This is the outer half of a running robot's left thigh, 200 a year, for dry use. Measure from the hip axis in the split plane: u back, v up, x outward. The inner half has 4 mm dowels at (-52, -42) and (-21, -190), and M4 threads at (-50, -53), (-38, -115), (-8, -89), (-7, -166) and on a 116 mm circle at 15, 65, 115 and 165 degrees.

The knee drive lies on the hip axis: output face x = 9, mounting face x = 20, 70 mm nose, eight M4 on 79 mm from 22.5 degrees, body 88 mm, 105 mm from x = 45.5 and 110 mm only beyond x = 71. Its crank sweeps a 50 mm radius; a 10 mm link runs down inside. At v = -210 a 22 × 7 mm bearing sits at x = 18.5, beside a shank tongue reaching x = 12. A heel on the tongue meets this half at v = -204, as a stop 3 degrees past straight. The screw head on the link's lower pin circles the knee at 38 mm and reaches x = 15.3. The shank folds back 130 degrees, bringing a 68 mm drive to 56 mm behind and 36 mm above the knee. The drive peaks at 150 N m; the bearing takes 3.5 kN along the thigh. Clips for the 6 mm leads of the knee and ankle drives need three M4 threads, 7 mm deep: in the back wall at x = 25, v = -45 and at x = 12, v = -100, and in the outside at u = -12, v = -191.

The half has to be stiff between hip and knee yet hollow for crank and link, so it is a box open at the split face, milled from 7075 plate. Below the hip axis its back wall stops 6 mm short of that face, because the bowed link swings out to u = 61. The hollow side and the outline are cut first, with the dowel holes. The crowned outside follows in soft jaws, with the drive's mounting face and the bearing seat, which both open outward. The clips' threads stand square to their walls: the two at the back need a third clamping, and the one in the crown a tilt of about 2 degrees.

A 124 mm bore round the drive leaves a 3 mm sleeve. The seat is 9 mm thick, and 150 N m puts 150 / (8 × 0.0395) = 475 N on each M4. Outside the seat the floor thins to 5 mm, where the four rim screws bear.

Further down, pockets step with the crown and leave about 2 mm under it at the low end of each step, and 3 mm at most edges. A hollow of 38 mm radius behind the knee clears the folded 68 mm drive by 4 mm. The second dowel enters a slot 0.6 mm longer than wide, so the dowels' spacing may scatter.

CAD program (build123d, mm):

```python
"""Left outer thigh."""

import functools
import math
from types import SimpleNamespace
from build123d import *

YAW_DROP = 101
THIGH = 210
RANGES = {"hip yaw": (-45, 45), "hip roll": (-25, 25), "hip pitch": (-40, 110), "knee": (0, 130), "ankle": (-45, 30),
          "shoulder pitch": (-150, 150), "shoulder roll": (-10, 130), "arm twist": (-90, 90), "elbow": (0, 130)}  # from the upright stance
PITCHES = {2: 0.4, 2.5: 0.45, 3: 0.5, 4: 0.7, 5: 0.8, 6: 1}
CLEAR = {2: 2.2, 2.5: 2.7, 3: 3.4, 4: 4.5, 5: 5.5, 6: 6.6}
SINK = {2: 4.3, 2.5: 5, 3: 6, 4: 7.5, 5: 9.5, 6: 11}
DOWEL_DEEP, DOWEL_SLOT = 7, 0.6  # depth of dowel holes; the second dowel of a pair slides into a slot that is this much longer than wide
RING_START = 2
RACE_START = 5.5


def gear_head(**sizes):
    g = SimpleNamespace(sizes=sizes, **sizes)
    g.back = RACE_START + g.width  # behind the output bearing
    g.joint = g.back + g.lug  # where front cover and housing meet
    g.floor = g.joint + g.gears  # behind the gears
    g.shoulder = g.floor + g.wall
    g.boss = g.floor + g.span  # behind the rotor bearings
    g.coils = g.shoulder + 2.5
    g.stages = [g.joint + step for step in g.steps]
    return g


LARGE_BAYS = (0, 45, 135, 180, 225, 315)  # between the mounting screws, where the housing is drilled out
LARGE = gear_head(name="Large", bore=40, race=65, width=10, rollers=52, roller=3.8, kn=10.6, seal=(50, 58), nose=70, seat=11, d=88, circle=79, m=4, count=8, first=22.5, depth=10,
                  out_circle=31, out_m=5, out_depth=11, draw_m=4, draw=20, pin=5, lid_m=3, ring=70, teeth=62, sun=15.5, lug=2, gears=18, steps=(0.5, 2.5, 10.5, 12.5, 17.5), wall=2, span=19.5,
                  bearing="6800", stub=7, stub_length=7, ratio=25, lead=1.8, cap_m=2.5, caps=(0, 45, 90, 135, 180, 225, 315), relief=(6.2, [a + turn for a in LARGE_BAYS for turn in (-11, 0, 11)]),
                  grams=dict(outer=92.7, inner=67.3, ring=150, carrier=215, sun=20, seal=4))
HIP = gear_head(**LARGE.sizes | dict(name="Hip", bore=50, race=80, width=13, rollers=64, roller=5, kn=20.9, seal=(60, 72), nose=84, seat=14, d=102, circle=93, depth=11, out_circle=38, draw_m=5, draw=20, pin=6,
                                     relief=(12.5, [a + turn for a in LARGE_BAYS for turn in (-9.5, 9.5)]), grams=dict(outer=157, inner=113, ring=166, carrier=228, sun=20, seal=6)))  # gear head of the hip roll drive, which this part doesn't carry
PELVIS_LOBE = 50
WAIST_WIDTH = 40
YAW_RING = 53
ROLL_RING = 62
LEG = Plane.YZ
KNEE_FACE = 9
HIP_ROUND, KNEE_ROUND, HAM = (0, 0, 65), (0, -THIGH, 25), (36, 92 - THIGH, 14)
THIGH_OUTLINE = [HIP_ROUND, KNEE_ROUND, (56, 36 - THIGH, -38), HAM]  # the hollow behind the knee clears the ankle drive
THIGH_OUTSIDE = [(-240, 26), (-180, 29), (-125, 32), (-85, 38), (-40, 48), (10, 52), (70, 52)]  # v, half width
THIGH_EDGE = 5
THIGH_WALL = 3
THIGH_GRIP = 17
THIGH_BORE = 2 * HIP_ROUND[2] - 6
THIGH_POCKETS, FLOOR = [(-57, -82, -103, -113), (-117, -141, -158, -186)], 2  # top, terraces and bottom of each pocket; the wall that they leave under the crown
THIGH_POSTS, THIGH_DOWELS = [(-8, -89), (-7, -166)], [(-52, -42), (-21, -190)]
THIGH_CLIP, CLIP_WALL = -100, 10  # the ankle lead's clip sits above the knee's fold; what the outer half's back wall gains there for its screw
RIM_CIRCLE, RIM_TURNS, RIM_BOSS, RIM_BLEND, RIM_GRIP = 116, (15, 65, 115, 165), 4.5, 6.5, 16  # screws that join the halves round the hip, and their bosses
KNEE_BEARING = SimpleNamespace(bore=12, d=22, inner=10, outer=7, ball=18)  # GE 12 spherical plain bearing
KNEE_SEAT = KNEE_BEARING.d + 0.03
KNEE_SPACER = (18, 1.5)
KNEE_CRANK = 38
KNEE_LEVER = 25
KNEE_LINK = 10
TONGUE = 12
STOP_FACE = 6
FRAME_BACK = 45
ARM_LEAD_EXIT = (117, 49, 858)
UP = (Align.CENTER, Align.CENTER, Align.MIN)


def polar(d, angles):
    return [(d / 2 * math.cos(math.radians(a)), d / 2 * math.sin(math.radians(a))) for a in angles]


def facing(origin, way, down):
    """A plane whose z points that way and whose -y points down: for a drive, into its body and toward its sockets."""
    return Plane(origin, x_dir=Vector(way).cross(Vector(down)), z_dir=way)


def leftward(a, b):
    """The unit normal, toward the inside, of the tangent from circle a to circle b."""
    turn = math.atan2(b[1] - a[1], b[0] - a[0]) + math.acos((b[2] - a[2]) / math.dist(a[:2], b[:2]))
    return math.cos(turn), math.sin(turn)


def beside(a, b, v, gap):
    """The point at height v that lies gap inside the tangent from circle a to circle b."""
    nu, nv = leftward(a, b)
    return a[0] + (gap - a[2] - (v - a[1]) * nv) / nu, v


def belt(circles):
    """The face inside a belt laid anticlockwise round circles (u, v, radius); 0 is a sharp corner, a negative radius a hollow."""
    normals = [leftward(a, b) for a, b in zip(circles, circles[1:] + circles[:1])]
    on = lambda c, n: Vector(c[0] - c[2] * n[0], c[1] - c[2] * n[1])
    edges = []
    for k, c in enumerate(circles):
        come, go = (math.atan2(n[1], n[0]) for n in (normals[k - 1], normals[k]))
        half = come + ((go - come) % math.tau if c[2] > 0 else -((come - go) % math.tau)) / 2
        if c[2]:
            edges.append(Edge.make_three_point_arc(on(c, normals[k - 1]), on(c, (math.cos(half), math.sin(half))), on(c, normals[k])))
        edges.append(Edge.make_line(on(c, normals[k]), on(circles[(k + 1) % len(circles)], normals[k])))
    return Face(Wire(edges))


def panel(u0, v0, u1, v1, r=0):
    return belt([(u0 + r, v0 + r, r), (u1 - r, v0 + r, r), (u1 - r, v1 - r, r), (u0 + r, v1 - r, r)])


def slab(plane, face, start, end, mode=Mode.ADD):
    extrude(plane.offset(start) * face, end - start, dir=plane.z_dir, mode=mode)


def pocket(plane, face, start, end):
    slab(plane, face, start, end, Mode.SUBTRACT)


def posts(plane, spots, d, start, end, mode=Mode.ADD):
    with Locations(*[plane.location * Pos(u, v, min(start, end)) for u, v in spots]):
        Cylinder(d / 2, abs(end - start), align=UP, mode=mode)


def drill(plane, spots, d, start, end):
    posts(plane, spots, d, start, end, Mode.SUBTRACT)


def tap(plane, spots, m, start, end):
    """Blind threads, drilled 2.5 pitches deeper."""
    drill(plane, spots, m, start, end)
    drill(plane, spots, m - PITCHES[m], end, end + math.copysign(2.5 * PITCHES[m], end - start))


def sink(plane, spots, m, top, seat, end):
    """Counterbored clearance holes."""
    if top != seat:
        drill(plane, spots, SINK[m], top, seat)
    drill(plane, spots, CLEAR[m], seat, end)


def chamfered(corners):
    """A turned outline from corners (diameter, z) or (diameter, z, chamfer), as points (radius, z)."""
    points, out = [Vector(c[0] / 2, c[1]) for c in corners], []
    for k, (c, p) in enumerate(zip(corners, points)):
        ends = [p + (q - p).normalized() * c[2] for q in (points[k - 1], points[(k + 1) % len(points)])] if len(c) > 2 else [p]
        out += [(round(q.X, 4), round(q.Y, 4)) for q in ends]
    return out


def spin(profile, plane=Plane.XY, mode=Mode.ADD):
    revolve(plane * (Plane.XZ * Face(Wire.make_polygon(profile))), Axis(plane.origin, plane.z_dir), mode=mode)


def tube(inside, outside, start, end):
    return chamfered([(inside, start), (outside, start), (outside, end), (inside, end)])


def dowel_seats(plane, dowels, d, start, end):
    """A round hole that locates, and a slot that points at it and only clocks, so that the dowels' distance may scatter."""
    hole, slot = map(Vector, dowels)
    along = (slot - hole).normalized() * DOWEL_SLOT / 2
    drill(plane, dowels[:1], d, start, end)
    pocket(plane, belt([(at.X, at.Y, d / 2) for at in (slot - along, slot + along)]), start, end)


AXIS = [(0, 0)]
FRONT = Plane.XZ  # u is x, v is z, and it looks toward -y


def mount_spots(g):
    return polar(g.circle, [g.first + 360 * k / g.count for k in range(g.count)])


def mount_seat(g):
    """Where the heads of a drive's screws bear: sunk in this part; only the hip roll drive's lie on the surface."""
    return 0 if g is HIP else RING_START + g.m + 0.2


def seat_for(case, g, start=RING_START):
    """Pilot bore and bolt circle for a drive's nose."""
    spin(chamfered([(0, start), (g.nose, start), (g.nose, g.seat - 0.4), (g.nose + 0.8, g.seat), (0, g.seat)]), case, Mode.SUBTRACT)
    sink(case, mount_spots(g), g.m, start, mount_seat(g), g.seat)


KNEE_CASE = facing((KNEE_FACE, 0, 0), (1, 0, 0), (0, 1, -1))
KNEE_MIDDLE = TONGUE + KNEE_SPACER[1] + KNEE_BEARING.inner / 2
THIGH_SCREWS = [beside(HIP_ROUND, KNEE_ROUND, v, 6) for v in (-53, -115)] + THIGH_POSTS
RIM_SCREWS = polar(RIM_CIRCLE, RIM_TURNS)


def width_at(widths, v):
    return crown(widths).find_intersection_points(Axis((0, v, 0), (1, 0, 0)))[0].X


def crown(widths):
    return Edge.make_spline([Vector(w, v) for v, w in widths])


def limb_half(outline, widths, way, edge):
    """Half a limb: its side outline, crowned across to the widths, with a rounded edge."""
    (low, narrow), (top, wide) = widths[0], widths[-1]
    with BuildPart() as half:
        with BuildSketch(FRONT.offset(-80)):
            with BuildLine():
                add(crown(widths))
                Polyline((wide, top), (0, top), (0, low), (narrow, low))
            make_face()
        extrude(amount=160)
        slab(LEG, belt(outline), -80, 80, Mode.INTERSECT)
        fillet([e for e in half.edges() if min(v.X for v in e.vertices()) > 1], edge)
    return half.part if way > 0 else half.part.mirror(Plane.YZ)


def floor_at(widths, v):
    """How deep a pocket may go that reaches down to v."""
    return math.floor(2 * (width_at(widths, v) - FLOOR)) / 2


def crank_room(depth, radius=0):
    """The round room in which the knee crank swings, with the bosses of the rim's screws blended into its wall."""
    with BuildPart(mode=Mode.PRIVATE) as room:
        with BuildSketch(LEG) as outline:
            Circle(THIGH_BORE / 2)
            with Locations(*RIM_SCREWS):
                Circle(RIM_BOSS, mode=Mode.SUBTRACT)
            fillet([v for v in outline.vertices() if min(math.dist((v.X, v.Y), at) for at in RIM_SCREWS) < RIM_BOSS + 0.1], RIM_BLEND)
        extrude(amount=depth)
        if radius:
            fillet(room.edges().group_by(Axis.X)[0], radius)
    return room.part


def thigh_room(widths, way):
    """What both thigh halves have inside: room for link and knee, pockets between ribs, and a bearing seat."""
    front = lambda v, r: (*beside(HIP_ROUND, KNEE_ROUND, v, r + THIGH_WALL), r)
    back = lambda v, r, more=0: (*beside(HAM, HIP_ROUND, v, r + THIGH_WALL + more), r)
    hollow, ham = (*THIGH_OUTLINE[2][:2], THIGH_OUTLINE[2][2] - THIGH_WALL), (33, THIGH_POCKETS[1][0] - 9, 9)
    upper = lambda top, low: [front(top - 8, 8), front(low + 16, 16), back(low + 6, 6, CLIP_WALL if way > 0 and low < THIGH_CLIP else 0), back(top - 6, 6), (0, 0, -ROLL_RING - 4)]
    lower = lambda top, low: [front(top - 12, 12), front(low + 6, 6), *([(2, low + 12, 12), hollow] if low < hollow[1] else [(*beside(hollow, ham, low + 6, 6), 6)]), ham]
    screw_posts = [Face(Wire.make_circle(5, Plane((*post, 0)))) for post in THIGH_POSTS]
    for outline, (top, *terraces) in zip((upper, lower), THIGH_POCKETS):
        for low in terraces:
            pocket(LEG, belt(outline(top, low)) - screw_posts, 0, way * floor_at(widths, low))
    pocket(LEG, panel(6, -260, 90, 0, 6), 0, way * (KNEE_LINK / 2 + 1))
    pocket(LEG, belt([(-40, STOP_FACE - THIGH, 0), (-40, -260, 0), (70, -260, 0), (70, 62 - THIGH, 0), (8, 56 - THIGH, 6), (-2, 34 - THIGH, -4), (-6, 24 - THIGH, 6), (-10, 13 - THIGH, 10), (-22, STOP_FACE - THIGH, 0)]), 0, way * (TONGUE + 1))
    pocket(LEG, belt([(u, v - THIGH, 7) for u, v in polar(2 * KNEE_CRANK, (30, KNEE_LEVER + RANGES["knee"][1] - 90))]), 0, way * (TONGUE + 4.5))  # for the link pin's screw
    shoulder, mouth = KNEE_MIDDLE - KNEE_BEARING.outer / 2, KNEE_MIDDLE + KNEE_BEARING.outer / 2
    spin(chamfered([(0, 0), (KNEE_SPACER[0] + 0.8, 0), (KNEE_SPACER[0] + 0.8, shoulder), (KNEE_SEAT, shoulder), (KNEE_SEAT, mouth + 0.5, 0.5), (KNEE_SEAT + 2, mouth + 0.5), (KNEE_SEAT + 2, 40), (0, 40)]),
         facing((0, 0, -THIGH), (way, 0, 0), (0, 0, -1)), Mode.SUBTRACT)


@functools.cache
def make_outer_thigh():
    with BuildPart() as half:
        add(limb_half(THIGH_OUTLINE, THIGH_OUTSIDE, 1, THIGH_EDGE))
        add(crank_room(KNEE_FACE + RING_START), mode=Mode.SUBTRACT)
        thigh_room(THIGH_OUTSIDE, 1)
        drill(KNEE_CASE, AXIS, THIGH_BORE, LARGE.seat, 60)  # sleeve round the knee drive
        spin(tube(LARGE.d + 1, THIGH_BORE, RIM_GRIP - KNEE_FACE, LARGE.seat), KNEE_CASE, Mode.SUBTRACT)
        seat_for(KNEE_CASE, LARGE)
        sink(LEG, THIGH_SCREWS, 4, 60, THIGH_GRIP, 0)
        drill(LEG, RIM_SCREWS, CLEAR[4], 0, RIM_GRIP)
        dowel_seats(LEG, THIGH_DOWELS, 4, 0, DOWEL_DEEP)
        clip_holes("Outer thigh")
    return half.part


def behind_thigh(x, v, toward):
    out = -Vector(0, *leftward(HAM, HIP_ROUND))
    return facing((x, *beside(HAM, HIP_ROUND, v, 0)), out, toward)


def outside_thigh(u, v):
    line = crown(THIGH_OUTSIDE)
    at = line.find_intersection_points(Axis((0, v, 0), (1, 0, 0)))[0]
    along = line.tangent_at(at)
    return facing((at.X, u, v), (along.Y, 0, -along.X), (0, 1, 0))


CLIPS = {"pelvis": ("Pelvis", 6, facing((14, PELVIS_LOBE, 9), (0, 1, 0), (1, 0, 0))),
         "hip": ("Yaw bracket", 6, facing((-YAW_RING, 35, -YAW_DROP), (-1, 0, 0), (0, 1, 0))),
         "ham": ("Outer thigh", 6, behind_thigh(25, -45, (0, 0, -1))),
         "thigh": ("Outer thigh", 6, behind_thigh(12, THIGH_CLIP, (1, 0, 0))),
         "knee": ("Outer thigh", 6, outside_thigh(-12, -191)),
         "waist": ("Waist block", 11, facing((WAIST_WIDTH / 2, 8, 716), (1, 0, 0), (0, 0, -1))),
         "armpit": ("Side plate", 4, facing((0, FRAME_BACK, ARM_LEAD_EXIT[2] + 10), (0, 1, 0), (0, 0, -1)))}


def clip_holes(piece, sides=(1,)):
    for plane in (handed(plane, side) for on, _, plane in CLIPS.values() if on == piece for side in sides):
        tap(plane, AXIS, 4, 0.5, -7)


def handed(place, side):
    """The same place on the other side of the robot, for a piece that is its own mirror image across its YZ plane."""
    plane = place if isinstance(place, Plane) else Plane(place)
    flip = lambda v: Vector(side * v.X, v.Y, v.Z)
    return Plane(flip(plane.origin), x_dir=flip(plane.x_dir) * side, z_dir=flip(plane.z_dir))


result = make_outer_thigh()
```
